- The turning face of a rotary table, on which working heads are mounted. Datum: its top face; depths go down from there.
- Main bearing: inner ring of 25 mm bore and 30 mm outside, its upper end at 13.5 mm. This part must clamp it.
- Driving flange inside the ring: top at 15.7 mm, six M4 threads on a 9 mm radius, and a 2.5 mm dowel between two of them.
- A fixed ring round the hub: bore 38 mm, top at 10.5 mm, outside 61 mm, with index lines.
- Heads: spigot 27.96 mm, 2.5 long; M6 screws on a 43 mm circle; a 4 mm pin at radius 20.5 mm, standing 4 mm out. Heads without a pin must fit in 45° steps.
- Tubes and leads pass through the middle in a 9 mm bore and twist in use.
- Torque 2.2 N m, 137 N downward, 147 N sideways. The angle must be readable.
- 300 a year.

Everything that must run true is round, so the table is turned from 6061 in two grips, then drilled, milled for the pin's slot, engraved and anodised.

The disc is 60 mm across and 10 mm thick, which gives the M6 threads 10 mm of length. Eight of them give the 45° steps. A slot for the pin lies between two.

The top has a 28 mm recess for the spigot and a 26 mm well below it, 9.5 mm deep in all. The M4 heads lie in the well, 3 mm under the spigot. The floor is 6 mm thick, and its 9 mm hole has a rounded mouth for the lines.

Underneath, a 29 mm shoulder sits on the inner ring and a short pilot enters it. The pilot stops 0.2 mm short of the flange, so the screws clamp the ring. The hub is 36 mm and clears the fixed ring by 1 mm, the disc by 0.5 mm.

If the dowel alone drove the table, it would carry 244 N, or 50 MPa. The rim has a scale, with ticks 5° apart over most of it and finer ones beside every 45° mark.

The part in build123d (millimetres):

```python
"""Table. z points up, and the top face lies at z = 54: a depth in the brief is 54 - z."""

import math
from collections import namedtuple
from build123d import *

Thread = namedtuple("Thread", "d pitch depth through", defaults=[False])
PZ = (0, 0, 1)
NZ = (0, 0, -1)
LEAD = 0.3
DRILL_POINT = 118
MAIN_BEARING = (25, 42, 9)
MAIN_BEARING_Z = 31.5
HOLLOW_D, HOLLOW_EDGE = 9, 0.8  # reamed smooth; its mouth in the well's floor is rounded for the tubes and leads
PILOT_Z = 38.5
SHOULDER_D = 29
TABLE_SCREW_R, TABLE_SCREWS = 9, 6
PINION_PIN, PINION_PIN_ANGLE, PRESS = (2.5, 8), 90, 0.02
TABLE_D, TABLE_T, TABLE_Z, TABLE_CHAMFER = 60, 10, 54, 0.6  # 60 h9
TABLE_RECESS, TABLE_WELL = (28, 4), (26, 9.5)  # 28 H9 centring recess
HUB_D, HUB_Z, PILOT_D = 36, 41.5, 24.98
TABLE_HOLE_R, TABLE_HOLES, TABLE_TAP = 21.5, 8, Thread(6, 1, TABLE_T, True)
TABLE_SCREW_HOLE_D = 4.3
PIN_SLOT_R, PIN_SLOT_ANGLE, PIN_SLOT_L, PIN_SLOT_W, PIN_SLOT_DEPTH = 20.5, 67.5, 6, 4.02, 4.5  # 4 H9
TICK_SECTOR, TICK_D, TICK_DEPTH = 45, 1.2, 0.12
TICKS = {6: [0], 4: [10, 15, 20, 25, 30, 35], 3: [2, 4, 6, 8, 37, 39, 41, 43]}  # by their length, the angles of one sector's ticks


def polar(radius, count, start=0):
    return [(radius * math.cos(a), radius * math.sin(a)) for k in range(count) for a in [math.radians(start + k * 360 / count)]]


def core(thread):
    """The tapping drill, and how deep it goes."""
    return round(thread.d - thread.pitch + 0.001, 1), thread.depth + 2 * thread.pitch


def half_section(profile):
    with BuildSketch(Plane.XZ) as sketch:
        Polygon(*profile, align=None)
    return sketch.sketch


def hole(spots, out, *steps, tip=False, lead=LEAD):
    """Stepped holes (diameter, depth) in the face that looks toward out; tip leaves the drill's point."""
    first, last = steps[0][0] / 2, steps[-1]
    profile, top = [(0, 0), (first + lead, 0)] if lead else [(0, 0)], lead
    for d, depth in steps:
        profile += [(d / 2, -top), (d / 2, -depth)]
        top = depth
    profile.append((0, -last[1] - tip * last[0] / 2 / math.tan(math.radians(DRILL_POINT / 2))))
    with BuildPart(mode=Mode.PRIVATE) as cutter:
        revolve(half_section(profile), Axis.Z)
    with Locations(*[Plane(spot, z_dir=out) for spot in spots]):
        add(cutter.part, mode=Mode.SUBTRACT)


def tapped(spots, out, thread):
    if thread.through:
        hole(spots, out, (thread.d, thread.depth))
    else:
        hole(spots, out, (thread.d, thread.depth), core(thread), tip=True)


def round_mouth(part, z):
    fillet([edge for edge in part.edges().filter_by(GeomType.CIRCLE).filter_by_position(Axis.Z, z - 0.01, z + 0.01) if math.isclose(edge.radius, HOLLOW_D / 2)], HOLLOW_EDGE)


def pin_slot(radius, angle):
    with BuildSketch() as sketch:
        with PolarLocations(radius, 1, angle):
            SlotOverall(PIN_SLOT_L, PIN_SLOT_W)
    return sketch.sketch


TABLE_SCREWS_AT = polar(TABLE_SCREW_R, TABLE_SCREWS)
PINION_PIN_AT = polar(TABLE_SCREW_R, 1, PINION_PIN_ANGLE)[0]


def tick_radius(d):
    return d / 2 + TICK_D / 2 - TICK_DEPTH


def table_profile():
    """The outside, from the pilot up."""
    r, under, pilot, ring = TABLE_D / 2, TABLE_Z - TABLE_T, PILOT_D / 2, MAIN_BEARING_Z + MAIN_BEARING[2]
    return [(pilot - LEAD, PILOT_Z), (pilot, PILOT_Z + LEAD), (pilot, ring), (SHOULDER_D / 2, ring), (SHOULDER_D / 2, HUB_Z), (HUB_D / 2, HUB_Z),
            (HUB_D / 2, under), (r, under), (r, TABLE_Z - TABLE_CHAMFER), (r - TABLE_CHAMFER, TABLE_Z)]


TABLE_HOLES_AT = polar(TABLE_HOLE_R, TABLE_HOLES)

under, floor = PILOT_Z, TABLE_Z - TABLE_WELL[1]
with BuildPart() as part:
    revolve(half_section([(0, under), *table_profile(), (0, TABLE_Z)]), Axis.Z)
    hole([(0, 0, TABLE_Z)], PZ, TABLE_RECESS, TABLE_WELL, lead=0.5)
    hole([(0, 0, under)], NZ, (HOLLOW_D, floor - under))
    round_mouth(part, floor)
    hole([(*p, floor) for p in TABLE_SCREWS_AT], PZ, (TABLE_SCREW_HOLE_D, floor - under), lead=0)
    hole([(*PINION_PIN_AT, under)], NZ, (PINION_PIN[0] + PRESS, floor - under))
    tapped([(*p, TABLE_Z) for p in TABLE_HOLES_AT], PZ, TABLE_TAP)
    extrude(Plane.XY.offset(TABLE_Z) * pin_slot(PIN_SLOT_R, PIN_SLOT_ANGLE), -PIN_SLOT_DEPTH, mode=Mode.SUBTRACT)
    for length, angles in TICKS.items():  # the angle scale
        with BuildSketch(Plane.XY.offset(TABLE_Z - TABLE_T)):
            for angle in angles:
                with PolarLocations(tick_radius(TABLE_D), 360 // TICK_SECTOR, angle):
                    Circle(TICK_D / 2)
        extrude(amount=length, mode=Mode.SUBTRACT)

result = part.part
```
